The back of a bench instrument has an open window in its plastic shell. This part closes that window from inside, carries two fans and lets air in.

Datum: centre of the row of fixing threads; y across, z up, in mm.
- Fixing: the rear edge of a 10 mm deck, M4 at y ±75 and ±150, z 0. Nothing supports the part higher up.
- Window: y ±172, z 4 to 141. The shell stands 3.8 from the deck edge's plane near the top, more below.
- Fans: 80 mm frames inside, at y −60 and 120, z 95; holes on a 71.5 square; 74 g each.
- A USB B socket at y −153, z 20 must be reachable.
- A circuit board starts 2 mm ahead of the deck's edge, from y −208 to −53, its face at z 15.
- Fingers must not reach the fans.
- Fresh air has to enter low down.
- 300 a year.

Held by one row of screws, the panel stands 148 mm high above them with two running fans, so stiffness decides the shape. I use 2 mm steel sheet, laser-cut and powder-coated, with a flange bent forward along each side. The flanges start at z 30, which leaves 15 mm above the circuit board's face.

The sheet covers the window with 7 mm to spare at the top and at least 13 mm elsewhere. At 2 mm it still clears the leaning shell near the top by 1.8 mm.

The fan guards are cut into the sheet instead of bought: nine slots for each fan, 5 mm wide at 7.5 mm pitch. Sixteen more slots, 50 × 5 mm, let air in below the fans. A 14 × 13 mm opening frames the USB socket. All openings come from the same laser cut; edge brushing, two bends and the powder coat follow.

The model, in build123d:

```python
"""Rear panel, drawn where it stands in the instrument: x runs forward, and the brief's datum lies at x 13, y 0, z 167."""

import math
from build123d import *

def grid(xs, ys):
    return [(x, y) for x in xs for y in ys]


def both(size, middle=0):
    return (middle - size, middle + size)


DOWN = (0, 0, -1)
FRONT = (1, 0, 0)
REAR = (-1, 0, 0)
RIGHT = (0, 1, 0)
CLEARANCE = {2: 2.4, 2.5: 2.9, 3: 3.4, 4: 4.5, 5: 5.5, 6: 6.6}
COUNTERBORE = {2: 4.2, 2.5: 5, 3: 6, 4: 8}
ROOF_Z = 354
ROOF_R = 58
DECK_X = (13, 432)
DECK_Z = (162, 172)
PANEL_T, PANEL_Y, PANEL_Z, PANEL_FLANGE, PANEL_SCREWS = 2, 185, (DECK_Z[0] - 4, 315), 14, (-150, -75, 75, 150)
FAN_PITCH = 71.5
FAN_BORE = 76.4
FANS = [(-60, 262), (120, 262)]
BOARD_T = 1.6
BOARD_POST = 8
CONTROLLER_AT = (15, -208)
USB_Y = 55
ON_BASE = (Align.CENTER, Align.CENTER, Align.MIN)
CUT = Mode.SUBTRACT


def moved(points, dx, dy):
    return [(x + dx, y + dy) for x, y in points]


def prism(corners, plane, span, mode=Mode.ADD):
    """An outline of corners (u, v) or (u, v, radius), drawn out along the plane's normal."""
    face = Face(Wire.make_polygon([c[:2] for c in corners]))
    for corner in corners:
        if len(corner) > 2:
            face = face.fillet_2d(corner[2], [face.vertices().sort_by_distance((*corner[:2], 0))[0]])
    add(Solid.extrude(plane.offset(span[0]) * face, plane.z_dir * (span[1] - span[0])), mode=mode)


def drill(points, d, depth, way=DOWN):
    with Locations(*[Plane(p, z_dir=way) for p in points]):
        Cylinder(d / 2, depth, align=ON_BASE, mode=CUT)


def clear(points, m, depth, way=DOWN, sink=0):
    """A screw's clearance hole, counterbored by sink."""
    drill(points, CLEARANCE[m], depth, way)
    if sink:
        drill(points, COUNTERBORE[m], sink, way)


def flange(plane, a, b, angle, t, outline):
    """Bends a flange of inside radius t up from the edge a-b of a sheet that lies on the plane, left of the edge.
    The outline is a length, or corners (along the edge, out from the bend). Gives the flange's plane."""
    a, b = plane.from_local_coords((*a, 0)), plane.from_local_coords((*b, 0))
    along, up = (a - b).normalized(), plane.z_dir
    axis = Axis(b + up * 2 * t, along)
    add(Solid.revolve(Face(Wire.make_polygon([a, b, b + up * t, a + up * t])), angle, axis))
    leaf = Plane(Vertex(b).rotate(axis, angle).center(), along, up.rotate(axis, angle))
    width = (a - b).length
    prism([(0, 0), (width, 0), (width, outline), (0, outline)] if isinstance(outline, (int, float)) else outline, leaf, (0, t))
    return leaf


FAN_SCREWS = [p for fan in FANS for p in moved(grid(both(FAN_PITCH / 2), both(FAN_PITCH / 2)), *fan)]
USB_Z = DECK_Z[1] + BOARD_POST + BOARD_T + 5.5

t, y = PANEL_T, PANEL_Y
face = Plane((DECK_X[0] - t, 0, 0), RIGHT, FRONT)
low, top = DECK_Z[1] + 25, ROOF_Z - ROOF_R
with BuildPart() as panel:
    prism([(-y - 3, PANEL_Z[0], 2), (y + 3, PANEL_Z[0], 2), (y + 3, low - 3), (y, low - 3), (y, PANEL_Z[1], 2), (-y, PANEL_Z[1], 2), (-y, low - 3), (-y - 3, low - 3)], face, (0, t))
    flange(face, (y, low), (y, top), 90, t, PANEL_FLANGE)
    flange(face, (-y, top), (-y, low), 90, t, PANEL_FLANGE)
    clear([(DECK_X[0], s, sum(DECK_Z) / 2) for s in PANEL_SCREWS], 4, t, REAR)
    clear([(DECK_X[0], *p) for p in FAN_SCREWS], 5, t, REAR)
    with BuildSketch(face):
        for fan in FANS:  # finger guards
            for k in range(-4, 5):
                with Locations((fan[0], fan[1] + 7.5 * k)):
                    SlotOverall(2 * math.sqrt((FAN_BORE / 2) ** 2 - (7.5 * k) ** 2) - 4, 5)
        with Locations(*grid((-95, 20, 80, 140), (184, 193, 202, 211))):  # air inlets
            SlotOverall(50, 5)
        with Locations((CONTROLLER_AT[1] + USB_Y, USB_Z)):  # USB B socket
            RectangleRounded(14, 13, 1)
    extrude(amount=t, mode=CUT)

result = panel.part
```
